- Bottom shell of a small indoor robot; 3,000 a year.
- Datum: underside centre, x rearward, z up, mm.
- Upper shell: seam z 23.4, outline 69 × 70, corners cut back 5. Bosses 4.4 across reach 5.9 down at (−14, ±27.5) and (29.6, 0), screwed from below. A finger recess, 31 long and 0.8 deep, crosses each side seam from 1.8 below it.
- Two servos, lowered in, which need cooling air: shafts outward at x 21.2, z 13.8; cases 22.8 × 12.2; ears' inner faces y ±22.6, holes x 2 and 29.8.
- Caster: M2 bolts at (−32.5, ±8).
- Other screws: 2 mm tapping, heads 3.8.
- Link pins, 7 across: x −22.2, z 13.3, reaching in to y ±25. Keys 60° wide, radius 5, above and below; the links run forward and swing 20° up, 5° down.
- Nose slides down: front x −36.7, 47.4 wide, 45° bevels to y ±29.9, foot z 4, 52 wide, with sides rising outward at 45°.
- Sensor boards, 22 × 14: centres (−13.3, ±15), underside z 6.4; sensors at x −20.3, looking down; screw holes at x −12.8.
- Upward loads: caster 40 N; each shaft 30 N at y ±39.7.

The many seats and the volume point to one ABS moulding with 2 mm walls, and a slide each side for the openings.

Each servo lies on two ribs, with their tops at z 7.7, and its ears screw to posts cored from below. The 30 N at the wheel levers the servo's tail onto the inner rib at y 8.4: 30 × 17.1/14.2 = 36 N. The two ear screws therefore hold 66 N between them, the larger share at the rear one, which is nearer the shaft. Openings in the side wall let a screwdriver reach them, and a 16 mm slot, open at the top, lets the servo's collar drop in.

A link pin runs in the side wall and in a 2.8 mm cheek behind it, so it cannot rock much. Windows 85° wide stop its 60° keys after 25° of swing.

Three hollow pillars take the upper shell's bosses and hide the screw heads. The caster's nuts sit in six-sided pockets, so no spanner is needed. Ten floor slots let air in under the servos.

The part in FreeCAD (millimetres):

```python
"""Base."""

import FreeCAD as App
import Part
from FreeCAD import Vector
import math

SIDES = (-1, 1)  # left, right
FIT = 0.2  # a side, at grooves, spigots and pivots
SNUG = 0.1  # overrun of a cut, and margin for picking edges
LEAD_IN = 0.4  # chamfer on pins and bores
DRAFT, SLIGHT_DRAFT = 1, 0.5  # degrees; the polished shells, the ribs and the bores take the slight one
LEAN = math.tan(math.radians(SLIGHT_DRAFT))
WALL, RIB_T, INSIDE_R = 2, 1.2, 1
GATE_ROOM = 0.5  # beside the stub of a gate
BODY_L, BODY_W = 69, 70
CORNER = 5  # the upright corners are cut back so far
EDGE = 5  # chamfer round the base's bottom
FACET = 9.5  # height of the facet where three chamfers meet
BASE_Z = 11  # the underside's height above the ground; AXLE_Z, LINK_Z and LINE_Z count from the ground
BASE_H = 23.4
INNER_Y = BODY_W / 2 - WALL
RECESS_L, RECESS_TOP_L, RECESS_DEPTH = 31, 25, 0.8  # finger recess across each side seam
RECESS_BELOW, RECESS_ABOVE = 1.8, 6
PILLARS = [(-14, -27.5), (-14, 27.5), (29.6, 0)]  # three screws from below join the base to the upper shell
PILLAR_D, PILLAR_H, PILLAR_WEB, SPIGOT_L = 7.2, 18.5, 1.6, 1  # a boss of the upper shell enters each pillar's top
VENTS, VENT_W, VENT_PITCH = 10, 2.2, 4.2  # air comes in under the servos
FLOOR_VENT_L = 12
FACE_X, FACE_W = -36.7, 47.4
FACE_T = 2.8
TONGUE_X, TONGUE_Y = -29.5, 29.9  # the bevels run on into grooves of the shells
POST_X, POST_Y = -27.4, 27.6  # inner corner of the posts that hold these grooves
NOSE_FOOT_Y, NOSE_FOOT_H = 26, 4  # the nose narrows to its foot, so far above the base's underside
PILOT_D, CLEAR_D, HEAD_ROOM, BOSS_D = 1.6, 2.4, 4.4, 4.4
PILOT_DEPTH = 5.2
NUT_AF = 4
TYRE_D = 49.6
AXLE_X, AXLE_Z = 21.2, TYRE_D / 2
SERVO_L = 22.8
SERVO_W = 12.2
SERVO_AXIS = 6.1
SERVO_HOLES = 27.8
COLLAR_D = 11.6
SERVO_Y = 22.6  # inner face of the ears
SERVO_MID = SERVO_AXIS - SERVO_L / 2
SERVO_SLOT = 16  # behind each drive wheel, for the servo's collar and gear cover
SEAT_X = AXLE_X + SERVO_MID
CRADLE_Y = (2 * VENT_PITCH, 27)
EAR_POST_L, EAR_POST_WALL = 6.4, 1.3  # the posts are cored from below
CASTER_X = -32.5
CASTER_HOLES = 16
CASTER_PAD = (7.6, 24)  # under the nose
BEAM_X, BEAM_H, SPINE_H = -25.6, 10, 8  # a rib across the base and one along it carry the pad
HITCH_X = -22.2
LINK_Z = 24.3
LINK_Y = 38.7
LINK_T = 3.4
HITCH_PIN_D = 7
HITCH_PIN_L = 10.3
CHEEK_T, CHEEK_H = 2.8, 20.5
HITCH_KEY_R, HITCH_KEY_ANGLE = 5, 60  # a key above and one below each pin
HITCH_UP, HITCH_DOWN = 20, 5  # degrees; the short way down keeps the robot from rearing when what the links push meets a wall
BOARD_T = 1.6
LINE_W = 14
LINE_X = -13.3
LINE_Y = 15
LINE_Z = 17.4
LINE_SENSOR_X = -7
LINE_HOLE_X = 0.5
LINE_RIB_X, LINE_RAIL_L = 4.8, 7
LINE_WINDOW = (6.8, 11.2)  # for a TCRT5000

ORIGIN, X_DIR, Z_DIR = Vector(0, 0, 0), Vector(1, 0, 0), Vector(0, 0, 1)


def both_sides(half):
    """A closed outline from its points at +y."""
    return [*half, *[(x, -y) for x, y in reversed(half)]]


def polygon(points, inset, z):
    """The corners of an outline at the height z, moved in by inset."""
    corners = [Vector(x, y, z) for x, y in points]
    sides = list(zip(corners, corners[1:] + corners[:1]))
    turn = 1 if sum(a.x * b.y - b.x * a.y for a, b in sides) > 0 else -1
    normals = [Vector(0, 0, turn).cross((b - a).normalize()) for a, b in sides]
    moved = []
    for i, corner in enumerate(corners):
        a, b = normals[i - 1], normals[i]
        moved.append(corner + (a + b) * (inset / (1 + a.dot(b))))
    return moved


def drafted(points, low, high, true_at, angle=SLIGHT_DRAFT):
    """A polygon drawn up from low to high, true to size at the height true_at. It narrows as it rises; at a negative angle it widens."""
    lean = math.tan(math.radians(angle))
    bottom, top = [polygon(points, (z - true_at) * lean, z) for z in (low, high)]
    loops = [bottom, top] + [[bottom[i - 1], bottom[i], top[i], top[i - 1]] for i in range(len(points))]
    faces = [Part.Face(Part.makePolygon(loop + loop[:1])) for loop in loops]
    return Part.makeSolid(Part.makeShell(faces))


def joined(arcs):
    """A closed wire of arcs with straight lines between them."""
    edges = []
    for arc, following in zip(arcs, arcs[1:] + arcs[:1]):
        edges += [arc, Part.makeLine(arc.valueAt(arc.LastParameter), following.valueAt(following.FirstParameter))]
    return Part.Wire(edges)


def rounded(length, width, r, x=0, y=0):
    """The outline of a rectangle with round corners, centred on x, y: a function that gives the wire, moved in by inset."""
    a, b = length / 2 - r, width / 2 - r

    def wire(inset=0):
        centres = [(a, b), (-a, b), (-a, -b), (a, -b)]
        return joined([Part.makeCircle(r - inset, Vector(x + u, y + v, 0), Z_DIR, 90 * i, 90 * i + 90)
                       for i, (u, v) in enumerate(centres)])

    return wire


def slot(spacing, width, x=0, y=0):
    """The outline of a slot along x, with the centres of its ends so far apart."""
    def wire(inset=0):
        r = width / 2 - inset
        return joined([Part.makeCircle(r, Vector(x + spacing / 2, y, 0), Z_DIR, -90, 90),
                       Part.makeCircle(r, Vector(x - spacing / 2, y, 0), Z_DIR, 90, 270)])

    return wire


def drafted_loft(outline, low, high, true_at, angle=SLIGHT_DRAFT):
    """The same for an outline with round corners."""
    lean = math.tan(math.radians(angle))
    ends = [outline((z - true_at) * lean).translated(Vector(0, 0, z)) for z in (low, high)]
    return Part.makeLoft(ends, True, True)


def drafted_round(r, low, high, seam=0):
    """A slightly drafted cone, true to size on z = 0, with its seam edge at the angle seam."""
    cone = Part.makeCone(r - low * LEAN, r - high * LEAN, high - low, Vector(0, 0, low))
    return cone.rotated(ORIGIN, Z_DIR, seam)


def stud(d, height, angle=DRAFT):
    """A round boss or core pin on z = 0, with draft, d across at its top."""
    return Part.makeCone(d / 2 + height * math.tan(math.radians(angle)), d / 2, height)


def rib(length, width, height, angle=SLIGHT_DRAFT):
    """A rib, post or core on z = 0, with draft, true to size at its top."""
    x, y = length / 2, width / 2
    return drafted([(-x, -y), (x, -y), (x, y), (-x, y)], 0, height, height, angle)


def pilot(depth):
    """The drafted hole for a tapping screw; its mouth lies on z = 0, with the hole below."""
    return Part.makeCone(PILOT_D / 2 - depth * LEAN, PILOT_D / 2, depth, Vector(0, 0, -depth))


def bore_mouth(d):
    """The lead-in of a bore whose mouth lies on z = 0, with the bore below."""
    mouth = Part.makeCone(d / 2, d / 2 + LEAD_IN, LEAD_IN, Vector(0, 0, -LEAD_IN))
    return mouth.rotated(ORIGIN, Z_DIR, 90)  # a hitch key takes away the seam edge


def placed(shape, placement):
    return shape.transformed(placement.toMatrix())


def outward(side, x, y, z):
    """On the left or right side, with its z pointing away from the robot."""
    return App.Placement(Vector(x, side * y, z), App.Rotation(X_DIR, -90 * side))


def inward(side, x, y, z):
    return App.Placement(Vector(x, side * y, z), App.Rotation(X_DIR, 90 * side))


def plan(inset):
    """The shells' eight-sided outline, moved in by inset."""
    x, y, cut = BODY_L / 2 - inset, BODY_W / 2 - inset, CORNER - inset * (2 - math.sqrt(2))
    return both_sides([(x, y - cut), (x - cut, y), (cut - x, y), (-x, y - cut)])


def facet(sx, sy):
    """A point and the normal of a corner facet, facing inward."""
    return Vector(sx * (BODY_L / 2 - EDGE - CORNER), sy * (BODY_W / 2 - EDGE), 0), Vector(-sx, -sy, 2 * EDGE / FACET)


def cup(height, inset):
    """The chamfered form of the base, closed toward z = 0."""
    form = drafted(plan(inset), inset, height, height, -SLIGHT_DRAFT)
    slopes = []
    for s in SIDES:
        slopes.append((Vector(s * (BODY_L / 2 - EDGE), 0, 0), Vector(-s, 0, 1)))
        slopes.append((Vector(0, s * (BODY_W / 2 - EDGE), 0), Vector(0, -s, 1)))
        slopes += [facet(s, sy) for sy in SIDES]
    for point, normal in slopes:
        waste = Part.makeBox(200, 200, 50, Vector(-100, -100, inset - 50))
        form = form.cut(placed(waste, App.Placement(point, App.Rotation(Z_DIR, normal))))
    return form


def hollow(height):
    """The room inside the base, with round corners"""
    form = cup(height, WALL)
    return form.makeFillet(INSIDE_R, [e for e in form.Edges if e.CenterOfMass.z < height - SNUG])


def recess_outline():
    """A finger recess across a seam on y = 0."""
    half = [(RECESS_L / 2, -RECESS_BELOW), (RECESS_L / 2, 1), (RECESS_TOP_L / 2, RECESS_ABOVE)]
    return half + [(-x, z) for x, z in reversed(half)]


def finger_recesses(seam):
    """The shallow recess across a seam, on both sides."""
    recess = placed(drafted(recess_outline(), -RECESS_DEPTH, SNUG, 0, -40),
                    App.Placement(Vector(0, -BODY_W / 2, seam), App.Rotation(X_DIR, 90 + SLIGHT_DRAFT)))
    return [recess, recess.rotated(ORIGIN, Z_DIR, 180)]


def front_opening(low, high, seam):
    """The opening between the front posts, with the V-shaped seams and the grooves."""
    groove, end = FACE_W / 2 - FACE_X + FIT, TONGUE_Y + GATE_ROOM  # y - x along the groove's front, and y at its end
    post = BODY_W / 2 - CORNER - BODY_L / 2  # y + x along the post's inner bevel
    half = [(FACE_X, post - FACE_X), ((post - groove) / 2, (post + groove) / 2), (end - groove, end),
            (TONGUE_X + FIT, end), (TONGUE_X + FIT, POST_Y), (POST_X + LEAD_IN, POST_Y)]
    return drafted(both_sides(half), low, high, seam, -SLIGHT_DRAFT)


def front_posts(height):
    return [rib(10, 10, height).translated(Vector(POST_X - 5, s * (POST_Y + 4), 0)) for s in SIDES]


def nose_outline(play):
    """Seen from the front, with z upward: the nose narrows toward the base's floor."""
    foot, rise = NOSE_FOOT_Y + play, BASE_H - NOSE_FOOT_H
    points = [(-foot, NOSE_FOOT_H), (foot, NOSE_FOOT_H), (foot + rise, BASE_H), (-foot - rise, BASE_H)]
    return Part.makePolygon([Vector(0, y, z) for y, z in points + points[:1]])


def nose_opening():
    opening = Part.Face(nose_outline(1.5 * FIT)).extrude(Vector(-BODY_L, 0, 0))
    return opening.common(front_opening(0, BASE_H, BASE_H))


def hitch_pin(low, high, play=0, up=0, down=0):
    """A hitch pin with its two keys, from its root on z = 0; with play and swing, the bearing whose windows end the links' range."""
    keys = []
    for middle in (90, 270):
        start = middle - HITCH_KEY_ANGLE / 2 - up
        ends = [math.radians(a) for a in (start, start + HITCH_KEY_ANGLE + up + down)]
        reach = 4 * HITCH_KEY_R
        wedge = [(0, 0)] + [(reach * math.cos(a), reach * math.sin(a)) for a in ends]
        keys.append(drafted_round(HITCH_KEY_R + play, low, high).common(drafted(wedge, low, high, 0)))
    # the seam edge of the round part lies inside a key
    return drafted_round(HITCH_PIN_D / 2 + play, low, high, 90).multiFuse(keys).removeSplitter()


def base_side_cores(side, reach):
    """Hitch bearing, servo slot, and the ways and pilots of the servo's screws, on the left or right side and out to y = reach"""
    root, axle, wall = LINK_Y - LINK_T, AXLE_Z - BASE_Z, INNER_Y - 2 * FIT
    swing = (HITCH_UP, HITCH_DOWN)[::side]  # the left side is seen upside down
    servo_slot = rounded(SERVO_SLOT, 2 * (BASE_H - axle + 2 * FIT) + COLLAR_D, 3,
                         (COLLAR_D - SERVO_SLOT) / 2 + 2 * FIT, side * (BASE_H - axle))
    front_way = drafted_round(HEAD_ROOM / 2, POST_Y - reach, 0).translated(Vector(SERVO_MID - SERVO_HOLES / 2, 0, 0))
    # the rear way opens into the slot
    rear_way = drafted_loft(slot(HEAD_ROOM, HEAD_ROOM, SERVO_MID + SERVO_HOLES / 2 - HEAD_ROOM / 2), POST_Y - reach, 0, 0)
    cores = [
        placed(hitch_pin(root - reach, HITCH_PIN_L + 1, FIT, *swing), inward(side, HITCH_X, root, LINK_Z - BASE_Z)),
        placed(bore_mouth(HITCH_PIN_D + 2 * FIT), outward(side, HITCH_X, BODY_W / 2, LINK_Z - BASE_Z)),
        placed(drafted_loft(servo_slot, wall - reach, 0, 0), inward(side, AXLE_X, wall, axle)),
        placed(front_way, inward(side, AXLE_X, POST_Y, axle)),
        placed(rear_way, inward(side, AXLE_X, POST_Y, axle)),
    ]
    for s in SIDES:
        cores.append(placed(pilot(EAR_POST_L + FIT), outward(side, SEAT_X + s * SERVO_HOLES / 2, SERVO_Y, axle)))
    return cores


axle, shelf, cradle = AXLE_Z - BASE_Z, LINE_Z - BASE_Z, AXLE_Z - SERVO_W / 2 - BASE_Z
caster_holes = [(CASTER_X, s * CASTER_HOLES / 2) for s in SIDES]
front_ear, rear_ear, ear_y = SEAT_X - SERVO_HOLES / 2, SEAT_X + SERVO_HOLES / 2, SERVO_Y - EAR_POST_L / 2
ear_posts = [(front_ear - BOSS_D / 2, BOSS_D), (rear_ear - BOSS_D / 2, BODY_L / 2 - WALL / 2 - rear_ear + BOSS_D / 2)]  # start and length; the rear one joins the wall
pillar_x, pillar_y = PILLARS[1]
cheek_from, cheek_to, spine_from = TONGUE_X + 3 * FIT, pillar_x - PILLAR_D / 2 + 3 * FIT, FACE_X + FACE_T + 3 * FIT

room = hollow(BASE_H).cut(front_posts(BASE_H))

fittings = []
for x, y in PILLARS:
    # the seam edges lie inside the cheeks and the rear wall
    pillar = stud(PILLAR_D, PILLAR_H).rotated(ORIGIN, Z_DIR, 180 if x < 0 else 0)
    fittings.append(pillar.translated(Vector(x, y, 0)))
fittings.append(rib(RIB_T, 2 * (POST_Y - 1), BEAM_H).translated(Vector(BEAM_X, 0, 0)))
for s in SIDES:
    cheek_y = LINK_Y - LINK_T - HITCH_PIN_L + CHEEK_T / 2
    fittings.append(rib(cheek_to - cheek_from, CHEEK_T, CHEEK_H).translated(Vector((cheek_from + cheek_to) / 2, s * cheek_y, 0)))
    # ties the pillar to the wall
    fittings.append(rib(RIB_T, 4, PILLAR_H - 2).translated(Vector(pillar_x, s * (pillar_y + PILLAR_D / 2 + 1), 0)))
    for y in CRADLE_Y:
        fittings.append(rib(BODY_L / 2 - front_ear, RIB_T, cradle).translated(Vector((front_ear + BODY_L / 2) / 2, s * y, 0)))
    for start, length in ear_posts:
        post = rib(length, EAR_POST_L, axle + BOSS_D / 2)
        fittings.append(post.translated(Vector(start + length / 2, s * (ear_y - SERVO_W / 2 * LEAN), 0)))
    # a boss, a rib and two rails carry and square each line board
    fittings.append(stud(BOSS_D, shelf).translated(Vector(LINE_X + LINE_HOLE_X, s * LINE_Y, 0)))
    fittings.append(rib(RIB_T, LINE_W, shelf).translated(Vector(LINE_X + LINE_RIB_X, s * LINE_Y, 0)))
    for edge in SIDES:
        rail = Vector(BEAM_X + LINE_RAIL_L / 2, s * LINE_Y + edge * (LINE_W / 2 + FIT), 0)
        fittings.append(rib(LINE_RAIL_L, 2 * RIB_T, shelf).translated(rail))
        lip = rib(LINE_RAIL_L - 2 * BOARD_T * LEAN, RIB_T, BOARD_T)
        fittings.append(lip.translated(rail + Vector(0, edge * (RIB_T / 2 - BOARD_T * LEAN), shelf)))
fittings = fittings[0].multiFuse(fittings[1:]).removeSplitter().common(cup(BASE_H, WALL / 2))

pad = rounded(*CASTER_PAD, 2, CASTER_X)
nut_r = (NUT_AF + FIT) / 2 / math.cos(math.radians(30))
nut_pocket = [(nut_r * math.cos(math.radians(a)), nut_r * math.sin(math.radians(a))) for a in range(30, 390, 60)]

base = cup(BASE_H, 0)
for opening in [room, nose_opening(), *finger_recesses(BASE_H)]:
    base = base.cut(opening)
base = base.fuse(drafted_loft(pad, 0, NOSE_FOOT_H, NOSE_FOOT_H, -DRAFT)).removeSplitter()

# pockets that keep the caster's nuts from turning
cuts = [drafted(nut_pocket, 0, NOSE_FOOT_H, 0, -DRAFT).translated(Vector(x, y, WALL)) for x, y in caster_holes]
# cores the pad between them
cuts.append(placed(rib(NUT_AF, CASTER_HOLES / 2, NOSE_FOOT_H - WALL, DRAFT),
                   App.Placement(Vector(CASTER_X, 0, NOSE_FOOT_H), App.Rotation(X_DIR, 180))))
base = base.cut(cuts)

spine = rib(PILLARS[2][0] - spine_from, RIB_T, SPINE_H).translated(Vector((spine_from + PILLARS[2][0]) / 2, 0, 0))
base = base.fuse(fittings).removeSplitter()
base = base.fuse(spine).removeSplitter()

for x, y in PILLARS:
    top = Vector(x, y, PILLAR_H)
    base = base.cut(stud(HEAD_ROOM, PILLAR_H - SPIGOT_L - PILLAR_WEB).translated(Vector(x, y, 0)))
    base = base.cut(Part.makeCylinder(CLEAR_D / 2, SPIGOT_L + PILLAR_WEB, top - Vector(0, 0, SPIGOT_L + PILLAR_WEB)))
    base = base.cut(Part.makeCylinder(BOSS_D / 2 + FIT, SPIGOT_L, top - Vector(0, 0, SPIGOT_L)))
    base = base.cut(bore_mouth(BOSS_D + 2 * FIT).translated(top))

cuts = []
for start, length in ear_posts:
    for s in SIDES:
        core = rib(length - 2 * EAR_POST_WALL, EAR_POST_L - 2 * EAR_POST_WALL, axle - BOSS_D / 2)
        cuts.append(core.translated(Vector(start + length / 2, s * ear_y, 0)))
base = base.cut(cuts)

cuts = [Part.makeCylinder(CLEAR_D / 2, WALL, Vector(x, y, 0)) for x, y in caster_holes]
# the line sensors look down through these windows
openings = [rounded(*LINE_WINDOW, 0.5, LINE_X + LINE_SENSOR_X, s * LINE_Y) for s in SIDES]
openings += [slot(FLOOR_VENT_L - VENT_W, VENT_W, SEAT_X, (i - (VENTS - 1) / 2) * VENT_PITCH) for i in range(VENTS)]
cuts += [Part.Face(opening()).extrude(Vector(0, 0, WALL)) for opening in openings]
base = base.cut(cuts)

base = base.cut([pilot(PILOT_DEPTH).translated(Vector(LINE_X + LINE_HOLE_X, s * LINE_Y, shelf)) for s in SIDES])
for s in SIDES:
    for core in base_side_cores(s, LINK_Y):
        base = base.cut(core)

result = base.removeSplitter()
Part.show(result)
```
